- In a toy car that opens by itself, this part carries the motion of a turning lever to the rocker that lifts half the canopy. One on each side of the car, 200,000 a year.
- Lever's pivot: 5 mm thick at its foot and 4.85 mm at its end, 7.4 mm long, 25 mm from the lever's own axis.
- Rocker's pivot: 5 mm thick at its foot and 4.93 mm at its end, 3.4 mm long. Both pivots start from the same plane, are parallel, and stand 19.7 mm apart.
- Each ends in a screw with a 7.4 mm washer head, which keeps the part on. The head on the lever's pivot also pushes a door, so it must stay where it is.
- The lever turns 68 degrees and the rocker 50.
- If the canopy is held, shut or part of the way up, a clutch lets go at 0.29 N m. The push then acts 13.4 mm from the lever's axis at worst, some 15 degrees into the lever's turn.
- Dry, no grease, little play.

At worst the link carries 0.29 / 0.0134 = 22 N. A bar 3 mm thick with eyes of 9 mm is ample: beside the 5.15 mm holes there are about 11.5 mm² left, so the stress is under 2 MPa. Acetal runs dry on the pivots, though they are acetal too, since they turn slowly and seldom. The play, 0.15 mm at each pivot's foot and up to 0.3 mm at the end of the lever's, lets them turn without rattling much.

The two pivots differ in length. At the rocker the 3 mm bar fills the 3.4 mm pivot with 0.4 mm to spare. On the lever's 7.4 mm pivot a plain bar would slide about, so there the eye grows into an 8 mm hub, 7 mm long in all.

The outer face has three triangular pockets 1.2 mm deep, with 1 mm ribs between them. They save material and draw straight out of the injection mould. Only the pockets' zigzag is handed, and nothing touches it, so one moulding serves both sides.

The model, in build123d:

```python
"""Push link."""

import cmath
import math
from build123d import *

DRAFT = 1
PLAY = 0.15  # across a running fit
STUB = 5
CROSS_SHAFT, LEVER_PIN, LEVER_TAIL = (90, 24), (57, 28), 25
ROCKER_TIP = (100, 34)
LINK_T = 3
EYE = 4.5
PUSH_HUB = 7
TRUSS_RIB, TRUSS_PITCH, TRUSS_DEPTH = 1, 6, 1.2


def spot(axis, uv, w):
    u, v = (uv.real, uv.imag) if isinstance(uv, complex) else uv[:2]
    return Vector(*{"x": (w, u, v), "y": (u, w, v), "z": (u, v, w)}[axis])


def polar(origin, length, degrees):
    return origin[0] + length * math.cos(math.radians(degrees)), origin[1] + length * math.sin(math.radians(degrees))


def bearing(a, b):
    return math.degrees(math.atan2(b[1] - a[1], b[0] - a[0]))


def slope(degrees):
    return math.tan(math.radians(degrees))


def chain(bends, axis, w):
    """A closed wire of arcs (start, middle, end) and the straights between them."""
    edges = []
    for (a, mid, b), (following, _, _) in zip(bends, bends[1:] + bends[:1]):
        if abs(b - a) > 1e-6:
            edges.append(Edge.make_three_point_arc(*(spot(axis, p, w) for p in (a, mid, b))))
        edges.append(Edge.make_line(spot(axis, b, w), spot(axis, following, w)))
    return Wire(edges)


def polygon(corners, axis, w, inset=0):
    """An outline through corners (u, v, radius), moved inward by inset."""
    points, bends = [complex(*c[:2]) for c in corners], []
    after = points[1:] + points[:1]
    sense = math.copysign(1, sum((a.conjugate() * b).imag for a, b in zip(points, after)))
    for corner, before, p, beyond in zip(corners, points[-1:] + points, points, after):
        a, b = (p - before) / abs(p - before), (beyond - p) / abs(beyond - p)
        half = cmath.phase(b / a) / 2
        left = 1j * a * cmath.exp(1j * half)
        p += sense * left * inset / math.cos(half)
        r = max(corner[2] - inset * math.copysign(1, half * sense), 0.1) if corner[2:] and corner[2] else 0
        cut = r * abs(math.tan(half))
        bends.append((p - a * cut, p + math.copysign(r, half) * left * (1 / math.cos(half) - 1), p + b * cut))
    return chain(bends, axis, w)


def belt(discs, axis, w, inset=0):
    """The outline of a belt round discs (u, v, radius), listed anticlockwise."""
    rings, bends = [(complex(u, v), r - inset) for u, v, r in discs], []
    leave = [cmath.phase(b - a) - math.acos((r - s) / abs(b - a)) for (a, r), (b, s) in zip(rings, rings[1:] + rings[:1])]
    for (centre, r), start, end in zip(rings, leave[-1:] + leave, leave):
        bends.append(tuple(centre + cmath.rect(r, start + (end - start) % math.tau * f) for f in (0, 0.5, 1)))
    return chain(bends, axis, w)


def prism(corners, axis, w0, w1, draft=0, inset=0, shape=polygon):
    """An outline extruded from w0 to w1, narrowing by the draft."""
    base = shape(corners, axis, w0, inset)
    if not draft:
        return Solid.extrude(Face(base), spot(axis, (0, 0), w1 - w0))
    return Solid.make_loft([base, shape(corners, axis, w1, inset + abs(w1 - w0) * slope(draft))], ruled=True)


def post(d, axis, at, w0, w1, draft=DRAFT):
    """A round post, d across at w0, narrowing by the draft."""
    base = Plane(spot(axis, at, w0), z_dir=spot(axis, (0, 0), w1 - w0))
    if not draft:
        return Solid.make_cylinder(d / 2, abs(w1 - w0), base)
    return Solid.make_cone(d / 2, d / 2 - abs(w1 - w0) * slope(draft), abs(w1 - w0), base)


LEVER_ANGLE = bearing(LEVER_PIN, CROSS_SHAFT)
TAIL_PIN = polar(CROSS_SHAFT, LEVER_TAIL, LEVER_ANGLE)
ORIGIN = (0, 0)


def bar(a, b, thick, ra=EYE, rb=EYE):
    return prism([(*a, ra), (*b, rb)], "z", 0, thick, DRAFT, shape=belt)


def truss(a, b, thick, clear=(EYE, EYE)):
    """The triangular pockets between the ribs of a bar."""
    length, half = math.dist(a, b) - sum(clear), EYE - TRUSS_RIB * 0.6
    count = max(round(length / TRUSS_PITCH), 2)
    nodes = [(clear[0] + length * k / count, half * (-1) ** k) for k in range(count + 1)]
    cells = [nodes[k:k + 3] for k in range(count - 1)] + [[end, (end[0], -end[1]), inner] for end, inner in ((nodes[0], nodes[1]), (nodes[-1], nodes[-2]))]
    return [Pos(*a) * Rot(Z=bearing(a, b)) * prism([(*p, 0.9) for p in cell], "z", thick, thick - TRUSS_DEPTH, 3, TRUSS_RIB / 2) for cell in cells]


end = (math.dist(TAIL_PIN, ROCKER_TIP), 0)
with BuildPart() as link:
    add(bar(ORIGIN, end, LINK_T))
    add(truss(ORIGIN, end, LINK_T), mode=Mode.SUBTRACT)
    add(post(8, "z", ORIGIN, LINK_T, PUSH_HUB))
    with Locations(ORIGIN, end):
        Hole((STUB + PLAY) / 2)

result = link.part
```
